Exhaust gas from a 66 kW diesel has to turn through a right angle, in a level plane, between a flanged joint and the silencer of a generator set. Measured from the point where the axes of joint and silencer cross, the back of the joint's flange, with a 54.3 mm bore and M8 bolts 30 mm long put in from the elbow's side, is at 187 mm; along the other axis the silencer's end cap is at 128 mm, a support plate inside it at 264 mm, both with holes of 60.6 mm, and a baffle at 339 mm. Insulation on the canopy's wall lies 73 mm beyond the joint's axis, everything here gets hot and shakes with the set, and 300 are made a year.

The gas needs one smooth right angle, so this is a single length of 304 tube, 60.3 x 3 mm, bent on a mandrel. It passes the 60.6 mm holes, and its bore of 54.3 mm continues the flange's without a step.

The bend's radius is 120 mm. The outer wall stretches by 30 / 120 = 25%, which 304 bears, and thins to about 2.4 mm. The mandrel keeps the bore round.

The radius also suits both ends. At the flange 67 mm stay straight, so the 30 mm bolts go in beside the pipe. Toward the silencer the bend ends 8 mm before the cap, so straight tube passes through it.

The pipe runs on to 290 mm, about 25 mm past the support plate. Held at cap and plate, it can't rock in the thin cap. Its mouth stays 49 mm from the baffle: 3.14 x 54 x 49 = 8,300 mm², over three times the bore's area.

CAD program (CadQuery, mm):

```python
"""Inlet elbow. The origin is the middle of the pipe's end at the flange's back; the axes of joint and silencer cross at x = 187, and the silencer lies toward -y."""

import cadquery as cq

PIPE_D, PIPE_WALL, PIPE_R, PIPE_Y = 60.3, 3, 120, 375
GAS_FLANGE_T = 8
GAS_JOINT_X = 795
SILENCER_X = 990
SILENCER_YS = (-175, 245)
SILENCER_Y = sum(SILENCER_YS) / 2

outside = PIPE_D
bore = PIPE_D - 2 * PIPE_WALL
radius = PIPE_R
run_x = SILENCER_X - (GAS_JOINT_X + GAS_FLANGE_T)
run_y = SILENCER_Y + 50 - PIPE_Y

line = (
    cq.Workplane("XY")
    .moveTo(0, 0)
    .lineTo(run_x - radius, 0)
    .tangentArcPoint((run_x, -radius), relative=False)
    .lineTo(run_x, run_y)
)

result = cq.Workplane("YZ").circle(outside / 2).circle(bore / 2).sweep(line)
```
